- Twenty a year, for the left hand of a worn suit that measures finger movement. The link lies along the thumb between two hinges.
- Datum: the root hinge, axis z; x runs to the thumb's tip.
- Root neighbour: a tongue 7 mm thick (z = ±3.5), eye radius 3.8, neck 7.6 wide. Its neck swings between 60° and 165° from x, toward +y.
- Tip neighbour: a tongue 10 mm thick (y = ±5) on an axis along y at x = 44; eye radius 3.8, neck 5 thick. It swings 40° up and 80° down.
- Each tongue carries a fixed steel pin that turns in this link: 4.92 mm on one side, 2.92 mm on the other. The thick end stands 2.3 mm out of the tongue, on +z at the root and +y at the tip, and holds a magnet.
- An 11 × 0.8 mm sensor board must sit 1.5 mm beyond each magnet, under 2.4 mm of resin, with a 2 mm lead.
- Moved by the thumb alone; drag under 0.02 N m. Sweat.

Two crossed hinges, each with a sunken sensor, make a shape full of undercuts. At twenty a year a mould can't pay, so it is printed in PA12, which is light and stands sweat. The pin holes are reamed to 3 and 5 mm, for 0.08 mm of play.

The sensors set the outline. At the tip, pin head, gap, board and resin reach 12 mm from the middle, so the leaf is 27 mm wide there. At the root they reach z = 10.5, so the back rises to 12 mm. From there the link runs as a wedge, about 59 mm long, with its ends rounded about the hinges.

The tongues run in gaps of 7.6 and 10.6 mm, 0.3 mm clear on each side. The flanks of these gaps are cut to the swing angles and serve as the stops, so no extra parts are needed.

Each board sits in an 11.2 mm seat round a 10 mm recess for its chip. A 2.3 mm notch leads the cable out. A window of 13 × 11 mm goes through the middle.

The model, in FreeCAD:

```python
"""Left thumb link."""

import math
import FreeCAD as App
import Part
from FreeCAD import Vector

PRINT_GAP = 0.3
SENSOR_D, SENSOR_THICK, SENSOR_GAP = 11, 0.8, 1.5  # the gap holds the chip, 0.9 high
SENSOR_SEAT = SENSOR_D + 0.2
SENSOR_ROOM = 10
LEAD_HOLE = 2.3
EYE_R, CHEEK, POD_R = 3.8, 2, 6.9
PIN_SHANK = 3
PIN_JOURNAL = 5
PIN_HEAD = PRINT_GAP + CHEEK
POTTING = 2.4  # white resin over a board, its joints and the end of its lead
POD_BACK = PIN_HEAD + SENSOR_GAP + SENSOR_THICK  # from the inner link's face
POD_OUT = POD_BACK + POTTING
TIP_LEAD = 135
ROOT_LEAD = -90
TONGUE_HALF, NARROW_HALF, TONGUE_THICK = 5, 3.5, 5
LINK_HALF = 13.5
LEAF_R = 7.5
SPREAD_RANGE, THUMB_TIP_RANGE = (-30, 75), (-40, 80)
THUMB_LINK = 44
THUMB_WINDOW = (26, 13, 11, 5)
THUMB_ROWS = ((0, LEAF_R, -7.2, 12, 4), (13, 9.5, -6.4, 11, 3.5), (28, 12.6, -6.4, 9.5, 3.5), (THUMB_LINK, LINK_HALF, -LEAF_R, LEAF_R, 4))

X_AXIS, Y_AXIS, Z_AXIS = Vector(1, 0, 0), Vector(0, 1, 0), Vector(0, 0, 1)


def polar(radius, angle):
    return radius * math.cos(math.radians(angle)), radius * math.sin(math.radians(angle))


def running(steps):
    """The distance covered before each step, and after the last."""
    run = [0]
    for step in steps:
        run.append(run[-1] + step)
    return run


def socket(low, high, neck, half, reach=16):
    """The room of a link's eye and neck as it swings from one angle to the other; its two flanks are the stops."""
    corners = [Vector(0, 0, -half)]
    corners += [Vector(*polar(reach, low + k * (high - low) / 4), -half) for k in range(5)]
    swing = Part.Face(Part.makePolygon(corners + corners[:1])).extrude(Vector(0, 0, 2 * half))
    eye = Part.makeCylinder(EYE_R + PRINT_GAP, 2 * half, Vector(0, 0, -half))
    necks = [Part.makeBox(reach, 2 * neck, 2 * half, Vector(0, -neck, -half)).rotated(Vector(), Z_AXIS, angle)
             for angle in (low, high)]
    return eye.multiFuse([swing, *necks]).removeSplitter()


def pod_room(notch=POD_R + 6):
    """What is cut from a cheek for a journal, a sensor, its board and its lead, which leaves along X. Z points out from the inner link's face."""
    board = PIN_HEAD + SENSOR_GAP
    journal = Part.makeCylinder(PIN_JOURNAL / 2, PIN_HEAD)
    sensor = Part.makeCylinder(SENSOR_ROOM / 2, SENSOR_GAP, Vector(0, 0, PIN_HEAD))
    seat = Part.makeCylinder(SENSOR_SEAT / 2, POD_OUT + 3 - board, Vector(0, 0, board))
    lead = Part.makeBox(notch, LEAD_HOLE, POTTING + 3, Vector(0, -LEAD_HOLE / 2, POD_BACK))
    return journal.multiFuse([sensor, seat, lead]).removeSplitter()


def side_face(y, side):
    """A place on a link's side, its Z pointing out: side -1 is -Y."""
    return App.Placement(Vector(0, y, 0), App.Rotation(X_AXIS, -90 * side))


def pod_face(half, side, lead):
    """The side of a tongue that a pod faces, with X along the pod's lead."""
    return App.Placement(Vector(), App.Rotation(Y_AXIS, -lead)) * side_face(side * half, side)


def spline(points, start, end):
    """The cubic spline through points at parameters 0, 1, 2..., with its derivatives at both ends."""
    slopes, shares = [start], [0]
    for before, after in zip(points, points[2:]):
        shares.append(1 / (4 - shares[-1]))
        slopes.append(((after - before) * 3 - slopes[-1]) * shares[-1])
    slopes.append(end)
    last = len(points) - 1
    for i in range(last - 1, 0, -1):
        slopes[i] = slopes[i] - slopes[i + 1] * shares[i]
    inner = [points[i] * 2 - points[i + 1] + (slopes[i] * 2 + slopes[i + 1]) * (1 / 3) for i in range(1, last)]
    poles = [points[0], points[0] + start * (1 / 3), *inner, points[-1] - end * (1 / 3), points[-1]]
    curve = Part.BSplineCurve()
    curve.buildFromPolesMultsKnots(poles, [4] + [1] * (last - 1) + [4], [float(i) for i in range(last + 1)], False, 3)
    return curve


def oval(x, y0, y1, z0, z1, full):
    """A row's outline across X: a superellipse, in an upper and a lower half."""
    edges = []
    for high in ((z1 - z0) / 2, (z0 - z1) / 2):
        spokes = [polar(1, k / 2) for k in range(361)]
        fine = [Vector(x, (y0 + y1) / 2 + math.copysign(abs(c) ** (2 / full), c) * (y1 - y0) / 2, (z0 + z1) / 2 + round(s, 9) ** (2 / full) * high) for c, s in spokes]
        run = running((b - a).Length for a, b in zip(fine, fine[1:]))
        points = [fine[0]]
        for k in range(1, 12):
            s = run[-1] * k / 12
            i = sum(r <= s for r in run) - 1
            points.append(fine[i] + (fine[i + 1] - fine[i]) * ((s - run[i]) / (run[i + 1] - run[i])))
        points.append(fine[-1])
        start, end = (Vector(0, 0, math.copysign(run[-1] / 12, way * high)) for way in (1, -1))
        edges.append(spline(points, start, end).toShape())
    return Part.Wire(edges)


def ovals(rows, count=20):
    """Sections to loft, at even steps on curves that pass through the rows and never overshoot them."""
    steps = [math.hypot(b[0] - a[0], max(abs(v - u) for u, v in zip(a[1:5], b[1:5]))) for a, b in zip(rows, rows[1:])]
    rates = [[(v - u) / h for u, v in zip(a, b)] for a, b, h in zip(rows, rows[1:], steps)]
    slopes = [rates[0], *([2 * p * q / (p + q) if p * q > 0 else 0 for p, q in zip(a, b)] for a, b in zip(rates, rates[1:])), rates[-1]]
    run, sections = running(steps), []
    for i in range(count):
        s = i * run[-1] / (count - 1)
        k = min(sum(r <= s for r in run), len(steps)) - 1
        t, h = (s - run[k]) / steps[k], steps[k]
        sections.append(oval(*((1 + 2 * t) * (1 - t) ** 2 * a + t * (1 - t) ** 2 * h * p + t * t * (3 - 2 * t) * b + t * t * (t - 1) * h * q
                               for a, b, p, q in zip(rows[k], rows[k + 1], slopes[k], slopes[k + 1]))))
    return sections


def blunt(row, way=1):
    """The rows that round a leaf off beyond a hinge: a circle about the hinge's axis, and fuller along it."""
    x, half, under, top, full = row
    middle, high, rows = (under + top) / 2, (top - under) / 2, []
    for share in (polar(1, angle)[1] for angle in (20, 40, 58, 72, 83)):
        y, z = (size * (1 - share ** n) ** (1 / n) for size, n in zip((half, high), (full, 2) if half > high else (2, full)))
        rows.append((x + way * share * LEAF_R, y, middle - z, middle + z, full))
    return rows[::way]


def leaf(rows, count=30):
    return ovals([(x, -half, half, *rest) for x, half, *rest in rows], count)


def window(middle, length, width, radius):
    block = Part.makeBox(length, width, 4 * LEAF_R, Vector(middle - length / 2, -width / 2, -2 * LEAF_R))
    return block.makeFillet(radius, [e for e in block.Edges if e.BoundBox.ZLength > LEAF_R])


def tip_room(tongue, limits, neck=TONGUE_THICK / 2, lead=TIP_LEAD):
    """What is cut from a leaf's end for the next link's tongue, the pin and the sensor."""
    swing = socket(-limits[1], -limits[0], neck, tongue + PRINT_GAP).rotated(Vector(), X_AXIS, 90)
    pin = Part.makeCylinder(PIN_SHANK / 2, 3 * LINK_HALF, Vector(0, -1.5 * LINK_HALF, 0), Y_AXIS)
    pod = pod_room().transformed(pod_face(tongue, -1, lead).toMatrix())
    return swing.multiFuse([pin, pod]).removeSplitter()


ROOT_POD = App.Placement(Vector(0, 0, NARROW_HALF), App.Rotation(Z_AXIS, ROOT_LEAD))


def make_thumb_link():
    """A wedge along the thumb, with a window through it and a sensor sunk into each end."""
    rows = [*blunt(THUMB_ROWS[0], -1), *THUMB_ROWS, *blunt(THUMB_ROWS[-1])]
    link = Part.makeLoft(leaf(rows, 36), True, False, False, 8)
    link = link.cut(window(*THUMB_WINDOW))
    link = link.cut(tip_room(TONGUE_HALF, THUMB_TIP_RANGE).translated(Vector(THUMB_LINK, 0, 0)))
    link = link.cut(socket(-90 - SPREAD_RANGE[1], -90 - SPREAD_RANGE[0], EYE_R, NARROW_HALF + PRINT_GAP))
    link = link.cut(Part.makeCylinder(PIN_SHANK / 2, 3 * LEAF_R, Vector(0, 0, -1.5 * LEAF_R)))
    link = link.cut(pod_room().transformed(ROOT_POD.toMatrix()))
    return link.removeSplitter()


result = make_thumb_link().mirror(Vector(), Y_AXIS)
Part.show(result)
```
